Eight refill pans of eyeshadow sit in this part, which is fixed for good inside the base of a slim makeup case. Heights are from the base's floor, positions from the floor's centre.

- Pans: round, 26 mm across, up to 3.5 mm high, steel bottoms; each is lifted out with a pick or a magnet.
- Under each pan: a magnet disc, 21 mm across and 0.7 mm thick, which must not tilt the pan or cost it depth.
- Base: ABS. Its recess is 116.5 × 60.3 mm at the floor, 116.6 × 60.4 mm at the rim and 6.4 mm deep, with an R0.3 fillet round the floor. Two dishes in the floor, 0.5 mm deep and 4 mm across their flats, lie 14.25 mm ahead of and behind the centre.
- A mirror shuts 6.8 mm above the floor and must clear the pans by 1 mm.
- Fingers and brushes press down into the pans.
- Visible from above; 100,000 a year.

Two rows of four wells at 28.5 mm pitch fill the recess: 3 × 28.5 + 27 = 112.5 mm of its length. Each well is 27 mm across at the mouth, which leaves a pick 0.5 mm round the pan, and 3.7 mm deep. A pocket of 21.4 mm sets the magnet flush with the seat. The corner round the pocket's floor is sharp, which gives a flat of 21.4 mm for the 21 mm disc. An R0.3 fillet there would leave a flat of only 20.8 mm: the disc's edge would ride up 0.02 mm when centred and 0.08 mm on one side when stuck 0.1 mm off centre, and the pan could tilt on it. The corner can be sharp because the floor rests on the base and hardly bends. The seat is 1.7 mm above the base's floor, so a 3.5 mm pan ends at 5.2 mm, 1.6 mm under the mirror.

ABS, injection moulded in two plain halves, welds to the base. Coring from below leaves walls and deck 1.2 mm thick. The wells' floors stand on the base, which takes the push of a finger.

The skirt clears the recess by 0.15 mm at its foot, where a chamfer passes the fillet. A ridge 0.3 mm high round the foot melts in ultrasonic welding. The sprue enters a web between two wells, and its 0.3 mm stub hangs in a dish. That keeps the visible deck and the close-fitting skirt free of gate marks.

CAD program (CadQuery, mm):

```python
"""Well insert."""

from math import radians, tan
import cadquery as cq

WIDTH = 120
DEPTH = 70
RIM = 1.7
INSIDE_R = 0.4
DRAFT, FIT_DRAFT = 1, 0.5
BASE_H, FRONT_RIM = 8, 2.5
BASE_FLOOR = 1.6
NOTCH_D = 5.4
TRAY_W, TRAY_D = WIDTH - 2 * RIM, DEPTH - NOTCH_D - RIM - FRONT_RIM
COLUMNS, ROWS, PITCH = 4, 2, 28.5
WELL_D, WELL_DEPTH = 27, 3.7  # seat of the standard 26 mm round refill pan
DECK_DROP, SEAM = 0.7, 0.15
INSERT_WALL, CORE_R, FOOT = 1.2, 0.6, 0.3  # the foot's chamfer clears the tray's fillet
WELD_H, WELD_W, WELD_INSET = 0.3, 0.5, 0.7  # energy director under the skirt
STUB_D, STUB_H, STUB_Y = 3.5, 0.3, PITCH / 2  # the sprue's stub under a web, nipped off to 0.5 at most
INSERT_H = BASE_H - BASE_FLOOR - WELD_H - DECK_DROP
TRAY_TAPER = (BASE_H - BASE_FLOOR) * tan(radians(FIT_DRAFT))
INSERT_W, INSERT_D = TRAY_W - 2 * (TRAY_TAPER + SEAM), TRAY_D - 2 * (TRAY_TAPER + SEAM)
MAGNET_D = 21  # one self-adhesive disc in each well's floor
MAGNET_T, POCKET_D = 0.7, MAGNET_D + 0.4  # it lies flush in a pocket, so that the pan has the well's whole depth; the pocket's floor has a sharp corner, as a fillet would lift the disc's edge


def hollow_faces(inset):
    """The hollows' outlines, drawn in by inset, in order of their place."""
    sketch = (
        cq.Sketch()
        .rect(INSERT_W - 2 * (INSERT_WALL + inset), INSERT_D - 2 * (INSERT_WALL + inset))
        .rarray(PITCH, PITCH, COLUMNS, ROWS)
        .circle(WELL_D / 2 + INSERT_WALL + inset, mode="s")
        .reset()
        .vertices()
        .fillet(CORE_R - inset)
        .reset()
    )
    return sorted(
        sketch,
        key=lambda face: (round(face.Center().x / PITCH), round(face.Center().y / PITCH)),
    )


insert = (
    cq.Workplane("XY")
    .placeSketch(cq.Sketch().rect(INSERT_W, INSERT_D).vertices().fillet(INSIDE_R))
    .extrude(INSERT_H, taper=FIT_DRAFT)
    .faces("<Z")
    .edges()
    .chamfer(FOOT)
)

pocket = (
    cq.Workplane("XY", origin=(0, 0, INSERT_H - WELL_DEPTH))
    .circle(POCKET_D / 2)
    .extrude(-MAGNET_T, taper=DRAFT)
)
well = (
    cq.Workplane("XY", origin=(0, 0, INSERT_H))
    .circle(WELL_D / 2)
    .extrude(-WELL_DEPTH, taper=DRAFT)
    .faces("<Z")
    .edges()
    .fillet(INSIDE_R)
    .union(pocket)
)
wells = (
    cq.Workplane("XY")
    .rarray(PITCH, PITCH, COLUMNS, ROWS)
    .eachpoint(lambda loc: well.val().moved(loc))
)
insert = insert.cut(wells)

# Cored out from below between the wells and the skirt
hollow_h = INSERT_H - INSERT_WALL
mouths = hollow_faces(0)
roofs = hollow_faces(hollow_h * tan(radians(DRAFT)))
for mouth, roof in zip(mouths, roofs):
    top = roof.outerWire().moved(cq.Location(cq.Vector(0, 0, hollow_h)))
    hollow = cq.Workplane(obj=cq.Solid.makeLoft([mouth.outerWire(), top], True))
    insert = insert.cut(hollow.faces(">Z").edges().fillet(INSIDE_R))

# Energy director round the foot of the skirt
seam_x, seam_y = INSERT_W / 2 - WELD_INSET, INSERT_D / 2 - WELD_INSET
seam = (
    cq.Workplane("XY")
    .moveTo(0, seam_y)
    .lineTo(seam_x - WELD_W, seam_y)
    .tangentArcPoint((WELD_W, -WELD_W))
    .lineTo(seam_x, WELD_W - seam_y)
    .tangentArcPoint((-WELD_W, -WELD_W))
    .lineTo(WELD_W - seam_x, -seam_y)
    .tangentArcPoint((-WELD_W, WELD_W))
    .lineTo(-seam_x, seam_y - WELD_W)
    .tangentArcPoint((WELD_W, WELD_W))
    .close()
)
director = (
    cq.Workplane("YZ", origin=(0, seam_y, 0))
    .polyline([(-WELD_W / 2, 0), (0, -WELD_H), (WELD_W / 2, 0)])
    .close()
    .sweep(seam)
)
insert = insert.union(director)

# Stub of the sprue
stub = cq.Workplane("XY", origin=(0, STUB_Y, 0)).circle(STUB_D / 2).extrude(-STUB_H)
insert = insert.union(stub)

result = insert
```
